A trumpet player's finger works each valve through this piece. Take the top of the valve's barrel as zero. The barrel is tapped M10 x 0.5, 6 mm deep, and a spring of 8.5 mm outside diameter pushes up on the piece 4.5 mm below zero. A cap with a 5.5 mm hole has its underside at 3 mm; a felt 2 mm thick and 15 mm across must meet it there at rest. The felt on top of the cap ends at 6.6 mm, and the button's underside must stop on it after 17 mm of travel. The button is 17.5 mm across, with an M3 x 0.5 stud 5 mm long. Expect 30 N at the button's edge, and sweat. Pupils unscrew it by hand. Make 12,000 a year.

The heights fix the length: 6.6 mm plus 17 mm of travel puts the top at 23.6 mm. A flange 15 mm across and 1 mm thick seats on the barrel and carries the felt, whose top then lies at 3 mm, against the cap.

Below the flange a 4.5 mm threaded plug fills the barrel's top and gives the spring a flat face. Above it the rod is 5 mm in diameter, which leaves 0.25 mm all round in the cap. The top is tapped 6.5 mm deep for the 5 mm stud, in a hole drilled 9 mm deep.

The worst load is 30 N at 8.75 mm from the axis, 263 N mm. On a 5 mm rod with a 3 mm hole that gives 25 MPa, low for brass. It is turned from free-cutting brass rod and nickel-plated against sweat.

The part in OpenSCAD (millimetres):

```openscad
// Stem.

$fn = 96;

STROKE = 17;
CASING_Z1 = 126.5;
CAP_DEPTH = 4.4;
FELT_T = 2;
FLANGE_D = 15;
FLANGE_T = 1;
STEM_D = 5;
BARREL_THREAD = 10;
PLUG_L = 4.5;
BARREL_Z1 = CASING_Z1 - FELT_T - FLANGE_T;
TOP_CAP_H = 7.5;
RECESS = 1.5;
CAP_FELT_Z = CASING_Z1 - CAP_DEPTH + TOP_CAP_H - RECESS;
BUTTON_Z = CAP_FELT_Z + FELT_T + STROKE;
STUD_D = 3;
STUD_PITCH = 0.5;
STEM_L = BUTTON_Z - BARREL_Z1;
STEM_TAP = 6.5;
STEM_DRILL = 9;
STEM = [
    [
        [BARREL_THREAD - 0.8, -PLUG_L],
        [BARREL_THREAD, 0.4 - PLUG_L],
        [BARREL_THREAD, -1],
        [BARREL_THREAD - 0.8, -1],
        [BARREL_THREAD - 0.8, 0],
        [FLANGE_D, 0],
        [FLANGE_D, FLANGE_T],
        [STEM_D, FLANGE_T],
        [STEM_D, STEM_L - 0.2],
        [STEM_D - 0.4, STEM_L]
    ],
    [
        [0, -PLUG_L],
        [0, STEM_L - STEM_DRILL - 0.75],
        [STUD_D - STUD_PITCH, STEM_L - STEM_DRILL],
        [STUD_D - STUD_PITCH, STEM_L - STEM_TAP],
        [STUD_D, STEM_L - STEM_TAP],
        [STUD_D, STEM_L]
    ]
];

module turned(outside, inside) {
    corners = concat(outside, [for (i = [len(inside) - 1 : -1 : 0]) inside[i]]);
    rotate_extrude()
        polygon([for (c = corners) [c[0] / 2, c[1]]]);
}

turned(STEM[0], STEM[1]);
```
